This is the body of a robot's shoulder joint: 60 N m rated, 100 peak, 800 a year. Everything is measured from the output face, z rearward.

It plugs into a 76 mm bore whose face is at z = 9.5, with six M4 threads on 84 mm; nothing may exceed 98 mm across. Inside it holds:
- a split roller bearing, 66 outside, z = 6 to 14, kept shut by a front retainer with twelve M3 screws on 80 mm;
- a turning gear cup, 62.4 across, z = 16.4 to 26, on a 54 mm neck;
- a fixed gear ring, 64 across, z = 26.2 to 38.7, bonded, with three 3 mm radial pins at z = 35.7;
- a bonded stator, 70 × 18, from z = 49.9, its 66 mm windings from 44.9 to 72.9;
- a 71 mm rear shield, z = 73.9 to 78.5, with three M2 screws;
- an end cap to z = 90, 73 mm rim, with three M2.5 screws.

A cable plug enters from one side behind z = 79, and needs an opening 18 mm wide.

Every seat is round and on one axis, so this is a turned part, with the holes and the cable notch milled afterwards.

The bearing goes in from the front and all else from the rear, each up to its own step. Between them stands a shoulder 3 mm high and 2 mm thick. Its 60 mm bore backs the bearing's split ring and clears the turning neck by 3 mm. Behind it the bore only grows: 63, 64, 67.8, 70.05, 71 and 73 mm. The stator's bore is 0.05 over its size, for the adhesive.

The 94 mm flange is 4.3 mm thick and takes six M4 screws and twelve M3 threads. Threads that short ask for a strong alloy, hence 7075-T6. The wall is 3 mm over the stator and 6 mm over the gear ring, where the torque enters. Anodised.

The part in FreeCAD (millimetres):

```python
"""Large housing."""

import math
import FreeCAD as App
import Part
from FreeCAD import Vector

CLEAR = {2: 2.4, 2.5: 2.9, 3: 3.4, 4: 4.5, 5: 5.5, 6: 6.6, 8: 9}
SLIP, BOND = 0.04, 0.05  # on the diameter: off a pilot, and room for retaining compound
DOWEL_PRESS = -0.02
LEAD = 0.5  # lead-in chamfer of seats and pilots
SINK = 0.2  # countersunk heads lie this far under the face

# A hollow joint module. z = 0 is the output face, and z runs to the rear
case = 76
length = 90
flange = 94
seat_at = 9.5  # the flange's back
mount = (84, 4, 6)  # circle, thread, count
roller = (50, 66, 8)  # crossed roller bearing: bore, outside, width
retainer_t = 5
clamp = (80, 3, 12, 8)  # the retainer's screws: circle, thread, count, length
gears = (18, 6)  # the reducer's length, and its output ring's plate
pin = (3, 10)  # three of these key the fixed ring and the brake: size, length
brake = (10.8, 1.7, 1.5)  # thickness of the magnet with its armature, of the disc, and of the end plate
motor = (70, 18, 28, 51, 0.6, 40, 2)  # outside, stack, over the windings, stator bore, air gap, rotor bore, bare rim
board = (57, 1.6, 49, 2.5, 7.4)  # diameter, thickness, screw circle, thread, room above
cap = (1, 2, 6.5, 4.5, 6, 18)  # the end cap's rim, width and depth; its lugs' height, thickness and width; its window's width
notch = 18  # lets the trunk's plug in

nose = 1  # the output stands proud of the housing
shoulder = (3, 2)  # behind the roller bearing's outer ring: height, thickness
ring_rim = 2.2  # whole metal between the fixed ring's teeth and its pins' holes
shield_t = 1.5  # the front shield's web
shield_m = 2  # the rear shield's screws
play = 0.4  # between what turns and what stands
pad_t = 0.5
lid_t = 2
flange_at = nose + mount[1] + 0.2  # the mounting screws' heads lie in the retainer
flange_t = seat_at - flange_at
roller_at = nose + retainer_t
gear_at = roller_at + roller[2]
shield_at = gear_at + gears[0]
plate_end = gear_at + gears[1]
row = (shield_at - plate_end - 2.8) / 2  # the planets' face width at each ring
rows_at = (plate_end + 1.3, plate_end + 1.7 + row)
ring_d = roller[1] - 2
ring_at = rows_at[1] - 0.1
skirt_end = shield_at + ring_rim + 1.5 * pin[0]
brake_at = shield_at + shield_t
rotor_at = brake_at + sum(brake) + play
stack_at = rotor_at + 2
coil_at = stack_at - (motor[2] - motor[1]) / 2
rear_at = coil_at + motor[2] + 1
rear_d = motor[0] + 1
board_top = length - lid_t - board[4]
board_at = board_top - board[1]
rear_end = board_at - pad_t
cap_d = rear_d + 2 * cap[0]

Z = Vector(0, 0, 1)


def sin(degrees):
    return math.sin(math.radians(degrees))


def cos(degrees):
    return math.cos(math.radians(degrees))


# A hole's place is a point and a direction, which points out of the material.
def bolt_circle(pcd, count, z=0, out=1, phase=0):
    ways = [Vector(cos(phase + 360 * k / count), sin(phase + 360 * k / count), 0) for k in range(count)]
    return [(way * (pcd / 2) + Z * z, Z * out) for way in ways]


def round_about(d, count, z=0, phase=0):
    ways = [Vector(cos(phase + 360 * k / count), sin(phase + 360 * k / count), 0) for k in range(count)]
    return [(way * (d / 2) + Z * z, way) for way in ways]


def chamfered(points):
    """An outline of (r, z); a third number chamfers that corner."""
    out = []
    for before, here, after in zip(points[-1:] + points[:-1], points, points[1:] + points[:1]):
        corner = Vector(here[0], 0, here[1])
        if len(here) > 2:
            for p in (before, after):
                out.append(corner + (Vector(p[0], 0, p[1]) - corner).normalize() * here[2])
        else:
            out.append(corner)
    return out


def turn(profile):
    points = chamfered(profile)
    face = Part.Face(Part.makePolygon(points + points[:1]))
    return face.revolve(Vector(0, 0, 0), Z, 360)


def hole(places, d, depth, above=0):
    return [Part.makeCylinder(d / 2, depth + above, point - out * depth, out) for point, out in places]


def countersunk(places, m, depth, above=1):
    top = 2.24 * m + 2 * SINK
    sunk = (top - CLEAR[m]) / 2
    tools = []
    for point, out in places:
        shank = Part.makeCylinder(CLEAR[m] / 2, depth - sunk, point - out * depth, out)
        head = Part.makeCone(CLEAR[m] / 2, top / 2 + above, sunk + above, point - out * sunk, out)
        tools.append(shank.fuse(head))
    return tools


def mount_holes(z, out=-1):
    return bolt_circle(mount[0], mount[2], z, out)


def shield_screws(diameter):
    return round_about(diameter, 3, (rear_at + rear_end) / 2, 60)


def clamp_screws(z):
    """They draw the retainer onto the roller bearing's outer ring."""
    return bolt_circle(clamp[0], clamp[2], z, -1, 180 / clamp[2])


def cap_screws(diameter):
    return round_about(diameter, 3, length - (cap[1] + cap[2] - 0.5) / 2, 60)


def ring_pins():
    """They key the fixed ring to the housing, through its skirt and clear of its teeth, and go on into the brake's magnet."""
    return round_about(case - SLIP, 3, shield_at + ring_rim + pin[0] / 2)


def housing_profile():
    """The roller bearing goes in from the front, and all else from the rear, each up to its own step."""
    stator, ring, outside, rim = (motor[0] + BOND) / 2, ring_d / 2, (case - SLIP) / 2, length - cap[1]
    coils, land, land_end = motor[0] / 2 - motor[6] + 0.9, roller[1] / 2 - shoulder[0], gear_at + shoulder[1]
    return [
        (roller[1] / 2, flange_at, 0.3),
        (flange / 2, flange_at, 0.2),
        (flange / 2, seat_at, 0.3),
        (outside, seat_at),
        (outside, length, LEAD),
        (cap_d / 2, length, 0.3),
        (cap_d / 2, rim),
        (rear_d / 2, rim, 0.3),
        (rear_d / 2, rear_at),
        (stator, rear_at),
        (stator, stack_at),
        (coils, stack_at),
        (coils, skirt_end),
        (ring, skirt_end, 0.3),
        (ring, ring_at),
        (ring - 0.5, ring_at),
        (ring - 0.5, land_end),
        (land, land_end),
        (land, gear_at),
        (roller[1] / 2, gear_at),
    ]


def housing_screws():
    """The countersunk holes round the case: places, thread, depth."""
    outside = case - SLIP
    return [(shield_screws(outside), shield_m, 3.2), (cap_screws(outside), board[3], 3.2)]


housing = turn(housing_profile())
housing = housing.cut(hole(mount_holes(flange_at), CLEAR[mount[1]], flange_t))
housing = housing.cut(hole(clamp_screws(flange_at), clamp[1], flange_t))
for screw_row in housing_screws():
    housing = housing.cut(countersunk(*screw_row))
housing = housing.cut(hole(ring_pins(), pin[0] + DOWEL_PRESS, pin[1], above=1))
notch_y = rear_d / 2 - 2
housing = housing.cut(Part.makeBox(notch, case - notch_y, length - board_at, Vector(-notch / 2, notch_y, board_at)))

result = housing.removeSplitter()
Part.show(result)
```
